Robot air, at up to 1 MPa, enters our bag gripper here. The block joins three bought items, all with G1/4 threads: an inlet elbow at the rear, a regulator on a nipple at the front, in line with the elbow, and a pressure switch on top that reads the pressure before the regulator.

It stands on a flat deck. With the block's middle as origin, X across and Y along the air's path, the deck has M4 threads at (−13.5, −18) and (13.5, 18) mm. The regulator's body reaches 17 mm below its port's axis and must not touch the deck. The nipple alone carries it.

The surroundings are dusty and corrosive. Twelve are needed a year.

Three ports that meet in one passage can simply be drilled into a solid piece. I cut 50 mm from 38.1 mm square 6061 bar, drill and tap it from three sides, and anodise it. A tee and a bracket would add joints and hold the regulator less firmly.

The through passage lies 22 mm above the deck, which leaves 5 mm under the regulator. Both end ports are drilled 11.8 mm in diameter to just past the middle, so they meet, and the top port drops into them. Each thread is 11 mm deep.

Two M4 screws run down through the full height at opposite corners. Their 4.5 mm holes pass 11.2 mm from the passage's axis, and the port threads reach 6.6 mm, so at least 4.6 mm of metal keeps the air in. At 1 MPa that is plenty.

The part in CadQuery (millimetres):

```python
"""Air block."""

import cadquery as cq

AIR_W = 38.1
AIR_L = 50
AIR_H = 38.1
AIR_AXIS = 22
AIR_SCREWS = (27, 36)
AIR_DRILL, AIR_THREAD = 11.8, 11
G14 = (13.16, 1.337)
CLEAR = {4: 4.5, 5: 5.5, 6: 6.6, 8: 9, 10: 11}

AIR_HOLES = [(i * AIR_SCREWS[0] / 2, i * AIR_SCREWS[1] / 2) for i in (-1, 1)]
AIR_PORT_DEPTH = AIR_H - AIR_AXIS + 2

# The two end ports meet in one through bore
end_ports = (
    cq.Workplane("YZ")
    .polyline(
        [
            (-AIR_L / 2, AIR_AXIS),
            (-AIR_L / 2, AIR_AXIS - G14[0] / 2),
            (-AIR_L / 2 + AIR_THREAD, AIR_AXIS - G14[0] / 2),
            (-AIR_L / 2 + AIR_THREAD, AIR_AXIS - AIR_DRILL / 2),
            (AIR_L / 2 - AIR_THREAD, AIR_AXIS - AIR_DRILL / 2),
            (AIR_L / 2 - AIR_THREAD, AIR_AXIS - G14[0] / 2),
            (AIR_L / 2, AIR_AXIS - G14[0] / 2),
            (AIR_L / 2, AIR_AXIS),
        ]
    )
    .close()
    .revolve(360, (0, AIR_AXIS), (1, AIR_AXIS))
)

# Top port with its drill point
top_port = (
    cq.Workplane("YZ")
    .polyline(
        [
            (0, AIR_H),
            (G14[0] / 2, AIR_H),
            (G14[0] / 2, AIR_H - AIR_THREAD),
            (AIR_DRILL / 2, AIR_H - AIR_THREAD),
            (AIR_DRILL / 2, AIR_H - AIR_PORT_DEPTH),
            (0, AIR_H - AIR_PORT_DEPTH - 0.3 * AIR_DRILL),
        ]
    )
    .close()
    .revolve(360, (0, 0), (0, 1))
)

screws = cq.Workplane("XY").pushPoints(AIR_HOLES).circle(CLEAR[4] / 2).extrude(AIR_H)

result = (
    cq.Workplane("XY")
    .box(AIR_W, AIR_L, AIR_H, centered=(True, True, False))
    .cut(end_ports)
    .cut(top_port)
    .cut(screws)
)
```
